- In a racing drone, battery leads and a capacitor are soldered to the speed controller. This part keeps any pull off those joints.
- Datum: craft centre at the board carrier's top face; y aft, z up, in mm.
- Board: underside at z 3, with M3 screws at (±15.25, 15.25). Its battery pads, at y 18.5, need at least 2 of air beneath.
- Hub: rear wall with its top at z -2 and its outer face at y 23.
- Board carrier: 2 thick, with its rear edge at y 18.45.
- Cage: its two rear feet start at y 23.3, with their inner faces at x ±11.1; their bolts reach in to x ±9.7.
- Leads: two, 4.5 thick, 11 apart, running aft with their axes at z 7.25.
- Capacitor: 8 across and 11.5 long, lying fore and aft from y 26, with its axis at z 13.5 above the leads.
- Load: 20 N aft and downward on the leads when a crash throws the battery.
- Make 100 a year.

The pull has to end in the screws and the hub. Two pads, 3 mm high, act as the board's rear spacers and are held by its screws. A bar between them lies on the hub's wall. Its top is at z 0.5, which leaves 2.5 mm of air under the battery pads.

From the bar a tongue runs aft, 13 mm wide and 4 mm thick, with its top at z 5 so that the leads lie on it straight. A wider head at its end keeps a cable tie from slipping off. The downward 14 N acts at the tongue's end, where the leads turn down, 14.5 mm from the wall. The aft 14 N acts about 9 mm above the wall's top and bends the bracket the same way, so a heel 4 mm deep bears against the wall's outside and helps to take the bending.

A rib 5 mm wide rises between the leads and cups the capacitor, which lies 2 mm clear of both.

Sintered flat in PA12, the bracket has its layers along the tongue.

CAD program (build123d, mm):

```python
"""Lead bracket. Spaces the speed controller at its rear screws only. Battery leads and capacitor are tied to its tongue, so that no pull reaches their pads"""

from build123d import *

M3_HOLE = 3.2
FIT = 0.1  # play a side between two prints that bolts draw together
HUB_W = 46
HUB_TOP = -2
STACK_PITCH = 30.5  # flight controller pattern, M3
BOARD_T = 1.6
SPACER_D, SPACER_H = 6, 3
ESC_Z = SPACER_H
PAD_H = 0.4  # a tinned solder pad
CAN_D = 8
CAN_Z = 13.5
BRACKET_BAR = (18.7, 0.5)  # front edge and top: it lies on the hub's rear wall, with 2.5 of air under the battery pads
HEEL = (2, 4)  # bears against that wall: thickness, depth
TONGUE_W, TONGUE_T, TONGUE_END, TONGUE_HEAD = 13, 4, 37.5, (16, 2.2)
TONGUE_FROM = (28, 31)  # where its top and its underside come level
CAN_REST = (5, 1)  # the rib under the capacitor: width, depth of its seat
POWER_D = 4.5
POWER_Z = ESC_Z + BOARD_T + PAD_H + POWER_D / 2
TONGUE_TOP = POWER_Z - POWER_D / 2

half, wall, (front, top), under = STACK_PITCH / 2, HUB_W / 2, BRACKET_BAR, TONGUE_TOP - TONGUE_T
with BuildPart() as bracket:
    with BuildSketch(Plane.XY.offset(HUB_TOP)):
        with Locations((0, front)):
            Rectangle(STACK_PITCH + SPACER_D, wall - FIT - front, align=(Align.CENTER, Align.MIN))
    extrude(amount=top - HUB_TOP)
    with BuildSketch():
        with Locations(*[(side * half, half - SPACER_D / 2) for side in (-1, 1)]):
            RectangleRounded(SPACER_D, wall - FIT - half + SPACER_D / 2, SPACER_D / 3, align=(Align.CENTER, Align.MIN))
        with Locations((-half, half), (half, half)):
            Circle(M3_HOLE / 2, mode=Mode.SUBTRACT)
    extrude(amount=SPACER_H)
    with BuildSketch(Plane.YZ):
        Polygon((front, HUB_TOP), (wall, HUB_TOP), (wall, HUB_TOP - HEEL[1]), (wall + HEEL[0], HUB_TOP - HEEL[1]), (TONGUE_FROM[1], under), (TONGUE_END, under),
                (TONGUE_END, TONGUE_TOP), (TONGUE_FROM[0], TONGUE_TOP), (wall, top), (front, top), align=None)
    extrude(amount=TONGUE_W / 2, both=True)
    with Locations((0, TONGUE_END, under)):
        Box(*TONGUE_HEAD, TONGUE_T, align=(Align.CENTER, Align.MAX, Align.MIN))
    with BuildSketch(Plane.XZ.offset(-TONGUE_END)):
        with Locations((0, TONGUE_TOP)):
            Rectangle(CAN_REST[0], CAN_Z - CAN_D / 2 + CAN_REST[1] - TONGUE_TOP, align=(Align.CENTER, Align.MIN))
        with Locations((0, CAN_Z)):
            Circle(CAN_D / 2, mode=Mode.SUBTRACT)
    extrude(amount=TONGUE_END - TONGUE_FROM[0])

result = bracket.part
```
